Each arm of a 28.7 kg spraying drone is a round tube with a rotor on top and a spray nozzle hanging below. This part joins all three. Measure from where the motor's axis crosses the tube's axis, with x outward.

- Tube: 40 mm outside, 1 mm wall, with a 4.1 mm hole in its top at x = −8.8 for setting the rotor upright.
- Motor: flat foot 25 mm above the tube's axis, with four M4 threads on a 64 mm circle, at 60° and 120° to the arm on both sides. The foot has a 26 mm opening in its middle, where the head of the shaft's screw, 8.5 mm across, turns 2 mm above the foot's face.
- Nozzle bracket: flat top 33 mm below the tube's axis, with two screw holes for M3 at x = −32 and x = 12.
- Neighbours on the tube leave free x = −49.5 to 25.5.
- Loads: 140 N of lift and 4.5 N m of motor torque, with vibration.
- The motor must come off for repair. Outdoor use, 4,000 a year.

Pad, ring and lower ears have one section along the tube, so I saw the part from a 6061-T6 extrusion. Only the bore, slits, trimmed pad corners and holes are machined.

The ring is bored to 40.1 mm and clamps the thin tube over 74 mm, without drilling it for load-bearing bolts. Two cross slits divide it into three bands, each with its own M3 pinch screw, so each band closes on the tube by itself.

The lengthwise slit lies 5.5 mm off centre. That leaves solid metal on the centre line for the bracket's two M3 threads.

The motor sits on a 3.5 mm pad, with its screws put in from below. An M4 screw under the motor enters the tube's hole and sets the rotor upright; friction alone would leave that to the fitter's eye.

CAD program (CadQuery, mm):

```python
"""Motor mount."""

import math
import cadquery as cq

TUBE_D = 40
TUBE_SEAT = TUBE_D + 0.1
LEAD_IN = 0.8
MOUNT_X, MOUNT_TOP, MOUNT_PAD, MOUNT_BOTTOM, MOUNT_EAR = (-49, 25), 25, 3.5, -33, 13
MOUNT_SLITS, SLIT_W, SLIT_TOP, SLIT_Y = (-25, 0), 2, 8, 5.5
MOUNT_TRIM, TRIM_FLOOR = [(-49, 19), (-24, 33)], 20.5
MOUNT_PINCH, PINCH_Z = (-43, -12.5, 19), -27
MOUNT_PIN_X = -8.8  # a screw under the motor enters the tube and sets the rotor upright
MOTOR_SCREWS = [(32 * math.cos(math.radians(a)), 32 * math.sin(math.radians(a))) for a in (60, 120, 240, 300)]
ROD_X = -10
ROD_SCREWS = (-22, 22)
UP = (0, 0, 1)
DOWN = (0, 0, -1)
EAST = (1, 0, 0)
SOUTH = (0, -1, 0)
PITCH = {3: 0.5, 4: 0.7, 5: 0.8, 6: 1}


def drilled(at, along, d, depth, tap=0, tap_depth=0):
    thread = [(0, tap / 2), (tap_depth, tap / 2), (tap_depth, d / 2)] if tap else [(0, d / 2)]
    return (
        cq.Workplane(cq.Plane(origin=at, xDir=along, normal=EAST))
        .polyline([(0, 0), *thread, (depth, d / 2), (depth + 0.3 * d, 0)])
        .close()
        .revolve(360, (0, 0, 0), (1, 0, 0))
    )


def tapped(at, along, m, length):
    """A metric hole, drilled three pitches past its thread."""
    return drilled(at, along, m - PITCH[m], length + 3 * PITCH[m], m, length)


MOUNT_HOLES = [
    *(drilled((x, MOUNT_EAR, PINCH_Z), SOUTH, 3.4, 6.8) for x in MOUNT_PINCH),
    *(tapped((x, MOUNT_EAR, PINCH_Z), SOUTH, 3, 17.5) for x in MOUNT_PINCH),
    *(tapped((ROD_X + x, 0, MOUNT_BOTTOM), UP, 3, 8) for x in ROD_SCREWS),
    tapped((MOUNT_PIN_X, 0, MOUNT_TOP), DOWN, 4, 7),
]

x0, x1 = MOUNT_X
length = x1 - x0

top = (
    cq.Workplane("XY", origin=(x0, 0, MOUNT_TOP - MOUNT_PAD))
    .box(length, 66, MOUNT_PAD, centered=(False, True, False))
    .edges("|X")
    .fillet(0.8)
)
web = (
    cq.Workplane("YZ", origin=(x0, 0, 0))
    .polyline([(15, 12), (19, MOUNT_TOP - 1), (-19, MOUNT_TOP - 1), (-15, 12)])
    .close()
    .extrude(length)
)
ear = (
    cq.Workplane("XY", origin=(x0, 0, MOUNT_BOTTOM))
    .box(length, 2 * MOUNT_EAR, -10 - MOUNT_BOTTOM, centered=(False, True, False))
    .edges("|X")
    .fillet(1.5)
)
# The bore for a tube, with a lead-in at its mouth.
bore = (
    cq.Workplane("XY")
    .polyline([
        (x0, 0),
        (x0, TUBE_SEAT / 2 + LEAD_IN),
        (x0 + LEAD_IN, TUBE_SEAT / 2),
        (x1, TUBE_SEAT / 2),
        (x1, 0),
    ])
    .close()
    .revolve(360, (0, 0, 0), (1, 0, 0))
)
part = (
    cq.Workplane("YZ", origin=(x0, 0, 0))
    .circle(22.5)
    .extrude(length)
    .union(top)
    .union(web)
    .union(ear)
    .cut(bore)
)

(trim_x0, trim_y0), (trim_x1, trim_y1) = MOUNT_TRIM
trim = (
    cq.Workplane("XY", origin=(0, 0, TRIM_FLOOR))
    .polyline([(trim_x0, trim_y0), (trim_x1, trim_y1), (trim_x0, trim_y1)])
    .close()
    .extrude(MOUNT_TOP - TRIM_FLOOR)
)
part = part.cut(trim).cut(trim.mirror("XZ"))

part = part.cut(
    cq.Workplane("XY", origin=(x0, SLIT_Y, MOUNT_BOTTOM))
    .box(length, SLIT_W, -MOUNT_BOTTOM, centered=(False, True, False))
)
part = part.cut(
    cq.Workplane("XY", origin=(0, 0, MOUNT_BOTTOM))
    .pushPoints([(x, 0) for x in MOUNT_SLITS])
    .rect(SLIT_W, 60)
    .extrude(SLIT_TOP - MOUNT_BOTTOM)
)
part = part.cut(
    cq.Workplane("XY", origin=(0, 0, MOUNT_TOP - MOUNT_PAD))
    .pushPoints(MOTOR_SCREWS)
    .circle(4.5 / 2)
    .extrude(MOUNT_PAD)
)
for hole in MOUNT_HOLES:
    part = part.cut(hole)

result = part
```
